Two motor drivers sit between the front posts of a hospital robot's base. One part must carry them, spread their heat and keep the posts square to each other.

Datum: the robot's centre plane, the posts' centreline, and the floor.
- Posts: 30 mm square, inner faces at x = ±135, with 8 mm slots on the centreline, from 80 to 400 mm high.
- Drivers: 70 × 110 × 26 mm, 0.2 kg and about 7 W each, M4 threads on 56 × 96 mm, centres at x = ±40, height 310, plugs facing rearward.
- Two 6.35 mm rods run fore and aft at x = ±108.65, height 308, and must turn freely.
- Battery leads climb the front at x = −10 and need an M4 fixing beside them, at x = 0, height 271.
- Cables cross above height 385.
- Load: 95 N sideways at the floor on each side's wheel.
- Indoor air; 20 a year.

The part has to be a bracket, a brace and a heat sink at once, so I make it a channel: a web across the gap and a 28 mm flange against each post. It is laser cut and bent from 1.9 mm 5052, which folds at a 2 mm inner radius and conducts heat well.

The web is 270 × 123 mm. The drivers cover 0.015 m² of its two faces' 0.066 m², but their own free faces add 0.034 m². Even at 6 W/m²K, which is what bare aluminium gives off in still air, 14 W warms these 0.085 m² by about 27 K. The web lies flush with the posts' front faces, so the 26 mm deep drivers stand behind it within the posts' depth.

Each flange has two M5 holes 85 mm apart. That spacing, with the web in its own plane, resists the posts' leaning over. The rods pass through 9.5 mm holes with 1.6 mm all round. The sheet is too thin for a good M4 thread, so the cable fixing gets a 5.4 mm hole for a pressed-in nut.

The part in CadQuery (millimetres):

```python
"""Driver plate. A channel between the front posts: it braces them and cools the motor drivers.

The origin lies on the robot's centre plane and the posts' centreline, at the plate's lower edge, 255 above the floor; +y is forward.
"""

import cadquery as cq

SHEET = 1.9
THICK = 6.35
BEND_R = 2
CLEAR = {3: 3.4, 4: 4.5, 5: 5.5, 6: 6.6, 8: 9, 10: 11}
CLINCH_HOLE = 5.4
GRID = 30
HALF = GRID / 2
FRAME_X = 150
FRAME_IN = FRAME_X - HALF
WHEEL_D = 250
AXLE_Z = WHEEL_D / 2
GEARBOX = (70, 70, 66)
MOTOR_S = -THICK - GEARBOX[2] / 2
RELEASE_AT = (13, 183)
RELEASE_X, RELEASE_Z = FRAME_IN + MOTOR_S + RELEASE_AT[0], AXLE_Z + RELEASE_AT[1]
LEVER_HOLE = 9.5
DRIVER_PLATE_Z, DRIVER_SCREW_Z, DRIVER_TIE_Z = (255, 378), (275, 360), 271
DRIVER_X = 40
DRIVER_Z = 310
DRIVER_FEET = (56, 96)
QUARTERS = [(1, 1), (-1, 1), (-1, -1), (1, -1)]


def four(span, centre=(0, 0)):
    """The corners of a rectangular hole pattern."""
    return [(centre[0] + a * span[0] / 2, centre[1] + b * span[1] / 2) for a, b in QUARTERS]


def drill(points, d, plane):
    """The tool for a pattern of plain holes, through all on both sides of that plane."""
    return cq.Workplane(plane).pushPoints(points).circle(d / 2).extrude(FRAME_X, both=True)


outer_r = BEND_R + SHEET
plate = (
    cq.Workplane("XY")
    .moveTo(FRAME_IN, 2 - HALF)
    .lineTo(FRAME_IN, HALF - outer_r)
    .tangentArcPoint((-outer_r, outer_r))
    .lineTo(-FRAME_IN + outer_r, HALF)
    .tangentArcPoint((-outer_r, -outer_r))
    .lineTo(-FRAME_IN, 2 - HALF)
    .lineTo(-FRAME_IN + SHEET, 2 - HALF)
    .lineTo(-FRAME_IN + SHEET, HALF - outer_r)
    .tangentArcPoint((BEND_R, BEND_R))
    .lineTo(FRAME_IN - outer_r, HALF - SHEET)
    .tangentArcPoint((BEND_R, -BEND_R))
    .lineTo(FRAME_IN - SHEET, 2 - HALF)
    .close()
    .extrude(DRIVER_PLATE_Z[1] - DRIVER_PLATE_Z[0])
)

plate = (
    plate
    .cut(drill([(0, z - DRIVER_PLATE_Z[0]) for z in DRIVER_SCREW_Z], CLEAR[5], "YZ"))
    .cut(drill([p for a in (1, -1) for p in four(DRIVER_FEET, (a * DRIVER_X, DRIVER_Z - DRIVER_PLATE_Z[0]))], CLEAR[4], "XZ"))
    .cut(drill([(a * RELEASE_X, RELEASE_Z - DRIVER_PLATE_Z[0]) for a in (1, -1)], LEVER_HOLE, "XZ"))
    .cut(drill([(0, DRIVER_TIE_Z - DRIVER_PLATE_Z[0])], CLINCH_HOLE, "XZ"))
)

result = plate
```
